Fit a 62 mm planetary gearmotor of about 3.3 kg, giving up to 59 N m, to a standard SAE A two-bolt face on an outdoor drive, so that two screws free it on site. The drive's face is the datum: it has an 82.55 mm pilot bore 7 mm deep, two M12 threads on a 106.4 mm circle, and an outline of 129 mm with flats 97 mm apart. The gearhead has a pilot 35 mm wide and 4 mm long, and four M5 threads 13 mm deep on a 50 mm circle at 45 degrees to the M12 line. O-rings of 79.5 x 2 and 57 x 1.5 seal the two sides; 3,000 a year.

The two bolt patterns do not overlap, so one flat piece can join them. The torque is light: 59 N m puts about 550 N on each M12 screw and 590 N on each M5.

It is laser-cut from C45 plate to the drive's outline, set back 0.5 mm, and then turned. The flange is 5 mm thick; a 6 mm pilot, turned from the same plate, does not touch the bottom of the 7 mm recess.

The M5 screws go in from the pilot side, before the motor is mounted. Their heads sink 5.5 mm into the pilot, so they stay inside the flange, and 16 mm screws reach 10.5 mm into the gearhead. The two M12 screws stay free outside the motor.

One O-ring sits in a groove round the pilot. The other lies in the motor face, outside the M5 screws, so water cannot creep in along them; its groove ends 0.5 mm inside the gearhead's edge.

The model, in CadQuery:

```python
"""Motor flange. One O-ring on its pilot seals it to the drive, and one in its face, outside the screws, to the gearhead."""

import cadquery as cq

PILOT_FIT = 0.16
EDGE = 0.5
GROOVES = {1.5: (2, 1.15), 2: (2.7, 1.5), 2.5: (3.3, 2), 3: (3.8, 2.3)}  # an O-ring's cord: width and depth of its groove
CLEARANCE = {4: 4.3, 5: 5.5, 8: 9, 10: 11, 12: 13.5, 16: 17.5}
COUNTERBORE = {4: 8, 5: 9.5, 8: 14, 10: 17}
BOSS_D = 129
BOSS_FLATS = 97
BOSS_CORNER = 10
END_CIRCLE = 106.4  # SAE A two-bolt flange
SAE_PILOT_D = 82.55
SAE_PILOT = 6
FLANGE_T, FLANGE_SET_BACK = 5, 0.5
PILOT_RING_D, PILOT_RING_CORD, PILOT_GROOVE_Z, FACE_RING_D, FACE_RING_CORD = 79.5, 2, 1.8, 57, 1.5
PILOT_GROOVE_W, (FACE_GROOVE_W, FACE_GROOVE_DEPTH) = GROOVES[PILOT_RING_CORD][0], GROOVES[FACE_RING_CORD]
GEARHEAD_PILOT_D = 35
GEARHEAD_CIRCLE = 50
GEARHEAD_COUNTERBORE_DEPTH = 5.5

pilot, groove, far = (SAE_PILOT_D - PILOT_FIT) / 2, PILOT_RING_D / 2, PILOT_GROOVE_Z + PILOT_GROOVE_W

# Outline of the drive's face, set back all round
flange = (
    cq.Workplane("XY")
    .circle(BOSS_D / 2 - FLANGE_SET_BACK)
    .extrude(FLANGE_T)
    .intersect(cq.Workplane("XY").rect(2 * BOSS_D, BOSS_FLATS - 2 * FLANGE_SET_BACK).extrude(FLANGE_T))
    .edges("|Z")
    .edges(">Y or <Y")
    .fillet(BOSS_CORNER)
    .faces(">Z")
    .edges()
    .chamfer(EDGE)
)

# Pilot with its O-ring groove
pilot_boss = (
    cq.Workplane("XZ")
    .polyline(
        [
            (0, 0),
            (pilot, 0),
            (pilot, -PILOT_GROOVE_Z),
            (groove, -PILOT_GROOVE_Z),
            (groove, -far),
            (pilot, -far),
            (pilot, EDGE - SAE_PILOT),
            (pilot - EDGE, -SAE_PILOT),
            (0, -SAE_PILOT),
        ]
    )
    .close()
    .revolve(360, (0, 0, 0), (0, 1, 0))
)

result = (
    flange.union(pilot_boss)
    # O-ring groove in the face
    .faces(">Z")
    .workplane(origin=(0, 0, 0))
    .circle(FACE_RING_D / 2 + FACE_GROOVE_W)
    .circle(FACE_RING_D / 2)
    .cutBlind(-FACE_GROOVE_DEPTH)
    # Bore for the gearhead's pilot
    .faces(">Z")
    .workplane(origin=(0, 0, 0))
    .cskHole(GEARHEAD_PILOT_D, GEARHEAD_PILOT_D + 2 * EDGE, 90)
    # Screws to the drive
    .faces(">Z")
    .workplane(origin=(0, 0, 0))
    .pushPoints([(END_CIRCLE / 2, 0), (-END_CIRCLE / 2, 0)])
    .hole(CLEARANCE[12])
    # Screws to the gearhead, from the pilot's side
    .faces("<Z")
    .workplane(origin=(0, 0, 0))
    .polarArray(GEARHEAD_CIRCLE / 2, 45, 360, 4)
    .cboreHole(CLEARANCE[5], COUNTERBORE[5], GEARHEAD_COUNTERBORE_DEPTH)
)
```
